We need a spacer that holds a servo motor's encoder board at the right distance over a spinning glass disc. Heights are from the motor's rear shield, and angles from the optical sensor.

The shield has a 24 mm pilot, 1 mm high, and three M2 threads on a 28.4 circle at 30, 150 and 285 degrees. The disc is 22 mm across and its read face lies at 4.5. The sensor hangs 1.05 mm below the board and needs 0.85 mm of air to the disc. The board is 1.6 mm thick and 32.8 across, has holes for the same three screws, and has two locating holes at 13.3 mm radius: 1.55 mm at 0 degrees and 1.7 at 225. Stay inside a 34 mm circle. It can reach 95 °C there. 50,000 a year.

Height is what matters most: 4.5 + 0.85 + 1.05 puts the board's underside at 6.4 mm, so that is the frame's height. I mould it in PBT with 30% glass, which keeps its size at 95 °C and takes up little moisture.

It is a ring with a 24.1 mm bore that centres on the pilot and clears the disc by about 1 mm all round. The wall is 1.5 mm, with 4.8 mm bosses where the M2 screws pass through. The uneven screw angles let it go on one way only.

Two 1.5 mm pegs, 2 mm long, locate the board. The one at 0 degrees has 0.05 mm of play in its hole and fixes the sensor's position. The other has 0.2 mm and only stops the board from turning, so small errors in spacing don't jam it. The outside and the holes have draft for the mould.

CAD program (CadQuery, mm):

```python
"""Encoder frame."""

import cadquery as cq
from math import cos, radians, sin

LEAD_IN = 0.3
CLEARANCE_HOLE = {2: 2.3, 2.5: 2.9, 3: 3.4}
ENCODER_PILOT_D = 24
ENCODER_PILOT_PLAY = 0.1
ENCODER_FRAME_WALL = 1.5
ENCODER_FRAME_H = 6.4
ENCODER_BOSS_D = 4.8
ENCODER_SCREW_CIRCLE = 28.4
ENCODER_SCREW_ANGLES = (30, 150, 285)
PEG_R, PEG_D, PEG_L, PEG_HOLES = 13.3, 1.5, 2, {0: 1.55, 225: 1.7}  # angle: hole; the peg beside the sensor locates the board, and the other clocks it


def polar(r, angle):
    return (r * cos(radians(angle)), r * sin(radians(angle)))


ENCODER_SCREWS = [polar(ENCODER_SCREW_CIRCLE / 2, a) for a in ENCODER_SCREW_ANGLES]

bore, pegs = (ENCODER_PILOT_D + ENCODER_PILOT_PLAY) / 2, [polar(PEG_R, a) for a in PEG_HOLES]
profile = (
    cq.Sketch()
    .circle(bore + ENCODER_FRAME_WALL)
    .push(ENCODER_SCREWS)
    .circle(ENCODER_BOSS_D / 2)
    .reset()
    .push(pegs)
    .circle(PEG_D / 2 + 0.4)
    .reset()
    .clean()
)
pilot = cq.Workplane(obj=cq.Solid.makeCone(bore, bore - 0.08, ENCODER_FRAME_H))
screw_hole = cq.Solid.makeCone(CLEARANCE_HOLE[2] / 2 + 0.06, CLEARANCE_HOLE[2] / 2, ENCODER_FRAME_H)
screw_holes = cq.Workplane("XY").pushPoints(ENCODER_SCREWS).eachpoint(lambda loc: screw_hole.moved(loc))
board_pegs = (
    cq.Workplane("XY")
    .workplane(offset=ENCODER_FRAME_H)
    .pushPoints(pegs)
    .circle(PEG_D / 2)
    .extrude(PEG_L)
    .faces(">Z")
    .edges()
    .chamfer(LEAD_IN)
)

result = (
    cq.Workplane("XY")
    .placeSketch(profile)
    .extrude(ENCODER_FRAME_H, taper=1)
    .cut(pilot)
    .cut(screw_holes)
    .union(board_pegs)
)
```
